Behind the spar of a drone's right wing panel, the 1 mm plastic skins need backing so that they don't buckle. At 4 g and 40 °C they see about 9 MPa of compression along the span, with a modulus near 2.2 GPa. This core fills one bay. Measure from the panel's root, and aft from its leading edge at the root. Ribs bound the bay at 200 and 650 mm. The spar cap's rear edge runs from 118 mm aft at the inner rib to 129 mm at the outer. Hinge blocks end on a line from 263 to 227 mm aft. The space between the skins is about 42 mm high at the inner front corner and 21 mm at the inner rear. Mass counts, since this is an aircraft. One per aircraft, 50 a year.

A solid block would back the skins but add needless mass, so the core is a lattice routed from rigid closed-cell foam. Top and bottom follow the skins, less 0.1 mm for glue, and it is bonded to both. It stops 0.2 mm short of the ribs and the spar cap, and just ahead of the hinge blocks.

The webs are 6 mm wide. They leave eight long windows: four in the deeper inner half and four in the outer. No window is more than 29 mm wide across the chord. Narrow foam webs can't be relied on to clamp the skin, so its edges are taken as free to turn. A 1 mm skin then buckles at about 3.8 x 2,200 / 29² = 9.9 MPa, against the 9 MPa it sees. Three rows in the outer half would leave windows up to 32 mm wide. A skin clamped along both edges would hold 6.6 x 2,200 / 32² = 14 MPa over them, but with edges that are free to turn it would buckle at 3.8 x 2,200 / 32² = 8.2 MPa, which is 9% too low. The fourth row costs one more web, about 40 cm³ of foam. With only two rows there, the windows would be over 50 mm wide and even a clamped skin would buckle below 6 MPa.

The windows are about 216 mm long, with 6.5 mm corners that a router can cut.

The model, in CadQuery:

```python
"""Right inner rear core."""

import math
import cadquery as cq

BOND = 0.1  # glue line between a skin and what it lies on
PLAY = 0.2  # gap to ribs and spar cap; twice this to the hinge blocks
THIN = 3
PLY = 4
STOUT = 6
BLOCK = 12
TAIL_CUT = 5  # every aerofoil is cut off by this, which leaves a blunt trailing edge
CHORD = 356 + TAIL_CUT
TIP_CHORD = 188 + TAIL_CUT
TIP_NOSE = -78
PANEL_SPAN = 1112
WING_FOIL, WING_WALL = (0.135, 0.02), 1  # thickness and camber
JOINER_GRIP = 200
WEB_AT = 0.3
SPAR_CAP = (10, 2)
PANEL_RIBS = [(JOINER_GRIP - STOUT, STOUT), (650, THIN)]
CORE_CORNER = 6.5
CELL = (230, 29)  # largest window; the skin over it mustn't buckle even if its edges are free to turn
CORE_WEB = 6
FLAP = 58
HINGE_GAP = 2.6
SWEEP = math.atan((CHORD - TIP_CHORD + TIP_NOSE) / PANEL_SPAN)
CAP_ROOM = SPAR_CAP[0] / 2 + PLAY
AHEAD = HINGE_GAP + PLY + BLOCK + 2 * PLAY


def spaced(first, last, count):
    return [first + (last - first) * k / (count - 1) for k in range(count)]


def rise(u, foil, face):
    """Distance of the upper (1) or lower (-1) surface from the chord at u chords from the nose, in chords."""
    thickness, camber = foil
    return 5 * thickness * (0.2969 * u ** 0.5 - 0.126 * u - 0.3516 * u ** 2 + 0.2843 * u ** 3 - 0.1036 * u ** 4) + face * 4 * camber * u * (1 - u)


def surface(nose, chord, foil, face, inset=0.0):
    """Points (y, z) of one surface from nose to tail, inset from the outer skin."""
    def outer(t):
        u = 1 - math.cos(t)
        return cq.Vector(nose - chord * u, chord * rise(u, foil, face))

    def inner(t):
        way = (outer(t + 1e-4) - outer(t - 1e-4)).normalized()
        return outer(t) + cq.Vector(-way.y, way.x) * inset

    inside, beyond = 1.0, math.pi / 2
    for _ in range(30):
        middle = (inside + beyond) / 2
        inside, beyond = (middle, beyond) if inner(middle).y > 0 else (inside, middle)
    points = [inner(t) for t in spaced(0, inside, 21)[1:]]
    return [(nose - inset, 0), *((p.x, face * p.y) for p in points[:-1]), (points[-1].x, 0)]


def curve(points):
    return cq.Edge.makeSpline(points, parameters=list(range(len(points))))


def panel_station(x):
    """Nose and chord of an outer panel, x from its root."""
    return TIP_NOSE * x / PANEL_SPAN, CHORD + (TIP_CHORD - CHORD) * x / PANEL_SPAN


def between_skins(stations, foil, wall):
    """All that lies between the glue lines of an upper and a lower skin."""
    wires = []
    for x in stations:
        nose, chord = panel_station(x)
        upper, lower = (
            [cq.Vector(x, y, z) for y, z in surface(nose, chord, foil, face, wall + BOND)]
            for face in (1, -1)
        )
        wires.append(cq.Wire.assembleEdges([curve(upper), cq.Edge.makeLine(upper[-1], lower[-1]), curve(lower)]))
    return cq.Workplane(obj=cq.Solid.makeLoft(wires, True))


def front(x):
    nose, chord = panel_station(x)
    return nose - WEB_AT * chord - CAP_ROOM


def hinge_line(x):
    return FLAP + TAIL_CUT - CHORD + x * math.tan(SWEEP)


def blocks(x):
    return hinge_line(x) + AHEAD


def rounded(points, radius):
    return cq.Sketch().polygon([*points, points[0]]).vertices().fillet(radius)


def cells(span, front, back, nose=CORE_WEB):
    """The windows that leave a lattice between two lines y(x)."""
    def edge(x, share):
        return (front(x) - nose) * (1 - share) + back(x) * share

    windows = []
    stations = spaced(span[0] + CORE_WEB, span[1], math.ceil((span[1] - span[0]) / CELL[0]) + 1)
    for first, last in zip(stations, stations[1:]):
        rows = math.ceil((edge(first, 0) - edge(first, 1)) / (CELL[1] + CORE_WEB))
        ends = (first, last - CORE_WEB)
        for row in range(rows):
            fore = [(x, edge(x, row / rows)) for x in ends]
            aft = [(x, edge(x, (row + 1) / rows) + CORE_WEB) for x in ends]
            windows.append(rounded(aft + fore[::-1], CORE_CORNER))
    return windows


first, last = sum(PANEL_RIBS[0]) + PLAY, PANEL_RIBS[1][0] - PLAY

# It ends short of the hinge blocks, along a line parallel to the hinge.
back = AHEAD / math.cos(SWEEP)
plan = [
    (first, hinge_line(first) + back),
    (last, hinge_line(last) + back),
    (last, front(last)),
    (first, front(first)),
]

base = cq.Workplane("XY", origin=(0, 0, -40))
windows = base.placeSketch(*cells((first, last), front, blocks)).extrude(80)

result = (
    base.polyline(plan).close().extrude(80)
    .cut(windows)
    .intersect(between_skins((0, PANEL_SPAN), WING_FOIL, WING_WALL))
)
```
